Each transfer chamber of a glove box is a glazed frame 290 mm long that stands out from the cabinet by one end, and this bar forms its four lengthwise edges: eight to a product, 800 a year. Corner pieces take up 20 mm at each end of the length and enter the bar with 16.7 mm square legs, 22 mm long; 3 mm panes leave it in two directions at right angles, each centred 5 mm inside an outer face and edged with finned rubber channel, 12 mm deep and 8 mm thick when free, which seals when its 5 mm of rubber is squeezed by a fifth. On the front edges one pane is absent and a door's lip seal lands on the outer face, 13 to 20 mm from the edge, while tray and door together hang up to 40 N on the chamber's free end.

The bar joins two corners and grips two panes, so everything lies in its section. I choose a 20 mm square tube with two pairs of lips at right angles.

The rubber sets the groove: 3 mm of pane plus 5 mm × 0.8 of rubber gives 7 mm. Lips 12 mm long match the channel's depth. The 17 mm hollow leaves 0.15 mm round the corner legs for adhesive, and so the walls are 1.5 mm.

Strength is no concern. Even if one rail alone carried the 40 N as a cantilever, it would see 40 × 250 / 637 = 16 MPa.

The rail is 250 mm long, with its lips left whole and no holes, so after sawing it needs only anodising. On the front edges the empty groove stays, and the flat outer face serves the door seal.

At 800 a year an extrusion die pays. 6063 flows well into thin lips and anodises evenly.

The model, in build123d:

```python
"""Chamber rail."""

from math import cos, radians, sin
from build123d import *

CORE = 20
LIP = 12
EDGE_R = 1.5
WALL, GROOVE = 1.5, 7
FACE = CORE + LIP
SQUARE = (90, CORE)
CH_L = 290
Z = Vector(0, 0, 1)
LOW = (Align.CENTER, Align.CENTER, Align.MIN)


def bisector(angle):
    return Plane((0, 0, 0), z_dir=(sin(radians(angle / 2)), -cos(radians(angle / 2)), 0))


def kite(angle, arm, inset=0):
    """The tube of a frame bar, or what lies inset within it."""
    with BuildSketch() as sketch:
        with Locations((0, inset)):
            Rectangle(arm - inset, CORE - 2 * inset, align=Align.MIN)
        split(bisect_by=bisector(angle))
        mirror(about=bisector(angle))
        if not inset:
            fillet(vertices().sort_by_distance((0, 0, 0))[0], EDGE_R)
    return sketch.sketch


def lips(arm, depth=LIP):
    with BuildSketch() as sketch:  # the die rounds their tips to R0.4
        with Locations((arm, 0), (arm, WALL + GROOVE)):
            Rectangle(depth, WALL, align=Align.MIN)
    return sketch.sketch


def frame_section(angle, arm, grooves=2):
    with BuildSketch() as sketch:
        add(lips(arm))
        if grooves == 2:
            mirror(about=bisector(angle))
        add(kite(angle, arm))
        add(kite(angle, arm, WALL), mode=Mode.SUBTRACT)
    return sketch.sketch


def bar(section, length, notches=(), holes=()):
    with BuildPart() as part:
        extrude(section, length / 2, both=True)
        for way, end in notches:
            with Locations(way * CORE + Z * end * length / 2):
                Box(FACE, FACE, 2 * LIP if end else length, align=(Align.MIN, Align.MIN, Align.CENTER), mode=Mode.SUBTRACT)
        for mouth, way, d, depth in holes:
            with Locations(Plane(mouth, z_dir=way)):
                Cylinder(d / 2, depth, align=LOW, mode=Mode.SUBTRACT)
    return part.part


length = CH_L - 2 * CORE
notches = ()
holes = ()

result = bar(frame_section(*SQUARE), length, notches, holes)
```
